This cover closes the underside of a cleaning robot between its roller and its two mop pads, and forms the passage through which a docking station sucks out the dust. 200,000 a year.

Origin on the floor under the wheel axle, x forward, y left, mm.

- Chassis underside at z 23, with pilots for 2.2 screws at (-33, ±66) and (-63, 0). Its front edge is at x -8, and its side walls come down to z 12 at y ±91.3. Stay at least 10 above the floor; sills may scrape it.
- Roller guard: rear edge at x -5, with finger tabs back to x -13 at y ±78.5 to ±90.5, z 4 to 8. They float with the roller head and rise by up to 5. Fingers must get behind the tabs.
- Pads: radius 56 at (-82, ±55). Their rims reach up to z 9. They turn, lift by 10, and come off for service.
- Dust opening in the chassis: x -22 to -39.4, 60 wide in front and 24 behind.
- Station's slot: 96 x 7, centred at x -14.5, shut by a rubber door 104.2 x 9.2 x 1.
- Two tabs of the floating roller head (about 0.25 kg), tips at x -9.5, y ±60 to ±68, underside at z 16.6. They may sink 2.6 and must stop there. Upward they must be free as far as the chassis.

The dust opening and the station's slot do not line up, so the cover has to be a duct as well as a lid. I mould it in ABS as a shallow tub, z 12 to 23, with a 2 mm floor and 1.6 mm walls.

Ribs inside it fence off a chute from the chassis opening forward to the slot. The slot sits in a recess 1 mm deep, so the rubber door lies flush with the underside; the floor is thickened above it.

The inner floor at z 14 is exactly 2.6 mm below the head's tabs, so it is their stop. The walls are notched to let the tabs in, and the notch edges lean 3 degrees where the mould halves shut.

The rear edge follows the pads at 58 mm radius, 2 mm clear. The three screw ears reach out past that edge. Two lie above the pads and the third over the narrow gap between them, so all are free once the pads are off. Recesses 0.8 mm deep behind the guard's tabs make room for fingertips.

The part in build123d (millimetres):

```python
"""Rear cover."""

import collections
import math
from build123d import *

DRAFT = 0.6  # on every wall over 3 deep
WALL = 2.0  # chassis walls and covers
RIB_CORNER = 0.6
SHUT_OFF = 3  # lean of the edges and steps at which a mould's halves shut on each other
SMALL_CLEAR = 2.4
BELLY = 12
FLOOR = 23
PORT_DOOR, FINGER_RECESS = (-19, -9, 52.5), (-24, 77.5, 92)
REAR_COVER_SCREWS = [(-33, 66), (-33, -66), (-63, 0)]  # two above the pads, one over the gap between them
HEAD_TAB = (-9.5, 60, 68, 16.6, 18.35)  # the stops of its float: tip, from, to, foot, top
GUARD = (-5, 42.5, 90.5)
HEAD_BAY = (-8, 44.2, 91.3)
PAD_R = 56
PAD_STOWED = (-82, -55)
BIN_PORT = [(-24.8, -23), (-24.8, 23), (-36.6, 11), (-36.6, -11)]  # the dust bin's emptying hole; the chassis' opening below it is 2.8 larger all round


def polar(r, angle, about=(0, 0)):
    return (about[0] + r * math.cos(math.radians(angle)), about[1] + r * math.sin(math.radians(angle)))


def heading(a, b):
    return math.degrees(math.atan2(b[1] - a[1], b[0] - a[0]))


def upward(face):
    return face if face.normal_at().Z > 0 else Face(Wire([e.reversed() for e in reversed(face.outer_wire().order_edges())]), face.inner_wires())


def disc(r, at=(0, 0)):
    return Face(Wire.make_circle(r, Plane((*at, 0))))


def discs(r, places):
    return [disc(r, at) for at in places]


def outline(*points, r=0):
    """A closed outline through corners (x, y) or (x, y, radius); a list [x, y] is a point on an arc between its neighbours."""
    corners = [p for p in points if not isinstance(p, list)]
    edges = []
    for k, p in enumerate(points):
        if not isinstance(p, list):
            q = points[(k + 1) % len(points)]
            edges.append(Edge.make_three_point_arc(p[:2], q, points[(k + 2) % len(points)][:2]) if isinstance(q, list) else Edge.make_line(p[:2], q[:2]))
    face = Face(Wire(edges))
    for p in corners:
        if radius := p[2] if len(p) > 2 else r:
            face = face.fillet_2d(radius, [face.vertices().sort_by_distance((*p[:2], 0))[0]])
    return upward(face)


def rect(x0, x1, y0, y1, r=0):
    (x0, x1), (y0, y1) = sorted((x0, x1)), sorted((y0, y1))
    return outline((x0, y0), (x1, y0), (x1, y1), (x0, y1), r=r)


def mirrored(face):
    return upward(face.mirror(Plane.XZ))


def pair(*faces):
    return [*faces, *map(mirrored, faces)]


def belt(*wheels, more=0):
    """The outline of a belt laid anticlockwise round circles (centre, radius), each larger by more."""
    wheels = [(c, r + more) for c, r in wheels]
    ways = [heading(a, b) - math.degrees(math.acos((ra - rb) / math.dist(a, b))) for (a, ra), (b, rb) in zip(wheels, wheels[1:] + wheels[:1])]
    points = []
    for k, (c, r) in enumerate(wheels):
        start, sweep = ways[k - 1], (ways[k] - ways[k - 1]) % 360
        points += [polar(r, start, c), list(polar(r, start + sweep / 2, c)), polar(r, start + sweep, c)]
    return outline(*points)


def region(*faces, less=(), within=None):
    """One sketch from several outlines."""
    with BuildSketch() as sketch:
        add(list(faces))
        if less:
            add(list(less), mode=Mode.SUBTRACT)
        if within:
            add(within, mode=Mode.INTERSECT)
    found = [upward(f) for f in sketch.faces()]
    return found[0] if len(found) == 1 else found


def grown(face, by):
    return upward(Face(face.outer_wire().offset_2d(by, kind=Kind.INTERSECTION)))


def drafted(face, z0, z1, draft=None):
    """The prism of an outline that has its size at z0 and narrows toward z1."""
    draft = (DRAFT if abs(z1 - z0) > 3.001 else 0) if draft is None else draft
    prism = Solid.extrude(face.moved(Pos(0, 0, z0)), (0, 0, z1 - z0))
    sides = [f for f in prism.faces() if abs(f.normal_at().Z) < 0.5]
    return prism.draft(sides, Plane((0, 0, z0), z_dir=(0, 0, z1 - z0)), draft) if draft else prism


def boss(faces, z0, z1, draft=None, on=Plane.XY, mode=Mode.ADD):
    """Extrudes outlines from their root at z0 to z1, with draft."""
    add([drafted(f, z0, z1, draft).moved(on.location) for f in (faces if isinstance(faces, list) else [faces])], mode=mode)


def pocket(faces, z0, z1, draft=None, on=Plane.XY):
    """Cuts outlines from their mouth at z0 to z1, with draft."""
    boss(faces, z0, z1, draft, on, Mode.SUBTRACT)


def rounded(solid, r, *open_ends):
    """The solid with all its sharp edges rounded, but for those that lie at these heights."""
    sides = collections.defaultdict(list)
    for face in solid.faces():
        for edge in face.edges():
            sides[edge].append(face.normal_at(edge @ 0.5))
    return solid.fillet(r, [edge for edge, normals in sides.items() if normals[0].get_angle(normals[-1]) > 5 and all(abs((edge @ 0.5).Z - z) > 0.01 for z in open_ends)])


def holes(d, places, z0, z1, on=Plane.XY):
    pocket(discs(d / 2, places), z0, z1, 0, on)


LEFT_PAD = (PAD_STOWED[0], -PAD_STOWED[1])


def rear_cover_outline():
    front = GUARD[0] - 2.2
    plain = region(rect(-53, front, -HEAD_BAY[2] + 0.3, HEAD_BAY[2] - 0.3), less=[*discs(PAD_R + 2, [PAD_STOWED, LEFT_PAD]), *pair(rect(-15, 0, 77.5, 100))])
    return plain.fillet_2d(3, plain.vertices().group_by(Axis.X)[0])


def tab_notches():
    """For the roller head's tabs; their edges lean"""
    return [drafted(face, BELLY + WALL, FLOOR, -SHUT_OFF) for face in pair(rect(HEAD_TAB[0] - 1, 0, HEAD_TAB[1] - 1, HEAD_TAB[2] + 1))]


inside, shape = BELLY + WALL, rear_cover_outline()
with BuildPart() as cover:
    boss(shape, FLOOR, BELLY)
    fillet([edge for edge in cover.edges().group_by(Axis.Z)[0] if edge.center().X < FINGER_RECESS[0] - 2 and abs(edge.center().Y) < 85], 1.5)  # round the pads
    pocket(pair(rect(FINGER_RECESS[0], 0, *FINGER_RECESS[1:], 1)), BELLY, BELLY + 0.8)  # behind the guard's tabs
    boss([belt((at, 3.2), (root, 3.2)) for at, root in zip(REAR_COVER_SCREWS, [(-24, 66), (-24, -66), (-51, 0)])], FLOOR - 1.6, FLOOR)
    chute = [rect(BIN_PORT[2][0] - 4.1, BIN_PORT[2][0] - 3.1, -42, 42), *pair(rect(-30, 0, PORT_DOOR[2] + 1.3, PORT_DOOR[2] + 2.3))]  # from the chassis' dust opening to the door
    add([rounded(drafted(bay, FLOOR, inside), RIB_CORNER, FLOOR) for bay in region(grown(shape, -1.6), less=chute)], mode=Mode.SUBTRACT)
    boss(rect(PORT_DOOR[0] - 1.4, PORT_DOOR[1] + 0.6, -PORT_DOOR[2] - 1.4, PORT_DOOR[2] + 1.4), inside, inside + 0.8)
    pocket(rect(*PORT_DOOR[:2], -PORT_DOOR[2], PORT_DOOR[2], 1.5), BELLY, BELLY + 1)
    pocket(rect(PORT_DOOR[0] + 1, PORT_DOOR[1] - 2, -48, 48, 1), BELLY, inside + 0.8)  # the dock empties the bin through it
    add(tab_notches(), mode=Mode.SUBTRACT)
    holes(SMALL_CLEAR, REAR_COVER_SCREWS, FLOOR - 1.6, FLOOR)

result = cover.part
```
